Two panels close the sides of a toy robot's head, which comes to 100,000 a year. The outside should be smooth.

Put the datum in the middle of the panel's place, on the face it is pressed onto, with x to the back of the head:
- four studs, 4.84 mm in diameter and 1.7 mm high, stand at (-8, ±12) and (16, ±12)
- rounded corner pieces bound it at y = ±16.1, and are 9.6 mm high
- the back of the head begins at x = 20
- the face under the panel is an open frame: two bars cross it, at x = -11.8 to -4.2 and 12.2 to 19.8, with a 7.6 mm square block between them for the head's axle, at (-1, -3) on one side of the head and (-1, 3) on the other

Children squeeze the head here to tilt it, so the panel must not feel hollow or pop off. It should be as light as it can be, since the head sits high on the robot.

A solid block this size would be heavy and would sink, so the panel is a shell: 39.8 by 31.8 by 9.6 mm, with 1.5 mm walls and a 2 mm outer skin. It ends level with the corner pieces, with 0.2 mm to each.

Twelve tubes of 6.8 mm stand inside on the 8 mm grid and run right up to the skin. They do two jobs: with the walls they grip the four studs, and they prop the skin where fingers press: all but one stand at least partly on the frame. The front 8 mm of the panel overhangs its bar, though. A press of 20 N on that edge pulls at the two rear studs with 20 × 8.1 / 27.8 = 5.8 N, or 2.9 N each, and the first mouldings must show that the grip holds this. The bottom 2 mm of walls and tubes is straight for an even grip. Above it they have 0.7° of draft, so the deep core pulls out.

Inside corners are rounded by 0.5 to 0.8 mm, since sharp ones start cracks in a fall. Injection-moulded ABS, parted at the underside, leaves the visible face without a seam.

The skin is 2 mm thick to keep that face smooth: the tubes' walls are 1.14 mm thick where they meet it, which is 57% of it and under the usual limit of 60%. A 1.2 mm skin would save about 0.7 g, but the tubes' roots would be 96% of it, and would sink twelve faint rings into the face.

CAD program (CadQuery, mm):

```python
"""Head side."""

import math
import cadquery as cq

PITCH = 8
PLAY = 0.2  # between neighbouring pieces, and of an axle in its hole
INSIDE_R, ROOT_R = 0.6, 0.5  # in the inside corners of cases and shells, and at the roots of tubes and ribs
STUD, STUD_H = 4.8, 1.7
BRICK_H = 9.6
BRICK_WALL = 1.5
BRICK_ROOF = 2  # the tubes' roots stay under 60% of it, so that they sink no rings into the face
BRICK_TUBE = 6.8


def tan(degrees):
    return math.tan(math.radians(degrees))


def hollow(length, width, depth):
    """The underside of a brick: straight where it grips the studs, drafted above, with tubes between the studs."""
    inside = (
        cq.Sketch()
        .rect(length * PITCH - PLAY - 2 * BRICK_WALL, width * PITCH - PLAY - 2 * BRICK_WALL)
        .vertices()
        .fillet(INSIDE_R + PLAY)
    )
    upper = cq.Workplane("XY", origin=(0, 0, 2)).placeSketch(inside).extrude(depth - 2, taper=0.7)
    room = cq.Workplane("XY").placeSketch(inside).extrude(2).union(upper)

    bore = STUD / 2
    lean = (depth - 2) * tan(0.7)
    tube = (
        cq.Workplane("XZ")
        .polyline([
            (bore, 0),
            (BRICK_TUBE / 2, 0),
            (BRICK_TUBE / 2, 2),
            (BRICK_TUBE / 2 + lean, depth),
            (bore - lean, depth),
            (bore, 2),
        ])
        .close()
        .revolve(360, (0, 0, 0), (0, 1, 0))
        .val()
    )
    tubes = (
        cq.Workplane("XY")
        .rarray(PITCH, PITCH, length - 1, width - 1)
        .eachpoint(lambda loc: tube.moved(loc))
    )
    room = room.cut(tubes).faces(">Z").edges().fillet(ROOT_R)

    # the tubes are hollowed where they meet the studs
    sockets = (
        cq.Workplane("XY")
        .rarray(PITCH, PITCH, length, width)
        .circle(STUD / 2 - 0.01)
        .extrude(STUD_H + 0.1)
    )
    return room.union(sockets)


length = 5
width = 4
height = BRICK_H

result = (
    cq.Workplane("XY")
    .rect(length * PITCH - PLAY, width * PITCH - PLAY)
    .extrude(height, taper=0.6)
    .faces(">Z")
    .edges()
    .chamfer(0.2)
    .cut(hollow(length, width, height - BRICK_ROOF))
)
```
